The moving end of a cable chain has to hang from a lift's table, just past the table's edge. Please design the link between them; 24 are needed a year.

Work along the table from the tube's axis, and up from the table's top. The table is 12 thick and ends at –134. It has M4 threads at –127 and –117, on a line 29.5 behind the tube's axis. The chain's bracket hangs on the same line with its top level with the table's top, centred at –153, 30 wide, with M4 threads at –164 and –142. Two 4 mm air tubes come up through its middle and need protection from edges.

An air cylinder on the table comes to within 19.5 of that line. Beyond –185 another lift's motor may stand. The chain pulls with 20 N at most, up or down, at 250 mm/s.

Both threaded faces lie at one height on one line, so a straight bar laid across them is enough. It is milled from 6061 and anodised.

The bar runs from –170 to –110 and is 22 mm wide, which leaves 8.5 mm to the air cylinder. Four M4 screws go in from above, two into the table and two into the bracket, with heads sunk 4.5 mm so that nothing catches the tubes.

An 11 mm hole at –153 passes both tubes with room for a rubber bush. The load does not set the thickness: 20 N acting 19 mm past the table's edge is only 0.4 N m. At 16 mm, M4 x 20 screws reach 8.5 mm into either neighbour, so one length serves all four.

The model, in CadQuery:

```python
"""Chain anchor."""

import cadquery as cq

CLEARANCE = {3: 3.4, 4: 4.5, 5: 5.5, 6: 6.6, 8: 9, 10: 11}
COUNTERBORE = {4: 8, 5: 9.5, 6: 11, 8: 14, 10: 17}
chain_screws = (-11, 11)
lift_chain_y = 153
anchor_x, anchor_thick, anchor_screws_x, anchor_hole = (-170, -110), 16, (-127, -117), 11

screws_x = anchor_screws_x + tuple(x - lift_chain_y for x in chain_screws)

result = (
    cq.Workplane("XY")
    .center(sum(anchor_x) / 2, 0)
    .rect(anchor_x[1] - anchor_x[0], 22)
    .extrude(anchor_thick)
    .edges("|Z")
    .fillet(2)
    .faces(">Z")
    .workplane(origin=(0, 0, 0))
    .pushPoints([(x, 0) for x in screws_x])
    .cboreHole(CLEARANCE[4], COUNTERBORE[4], 4.5)
    .faces(">Z")
    .workplane(origin=(0, 0, 0))
    .pushPoints([(-lift_chain_y, 0)])
    .hole(anchor_hole)
)
```
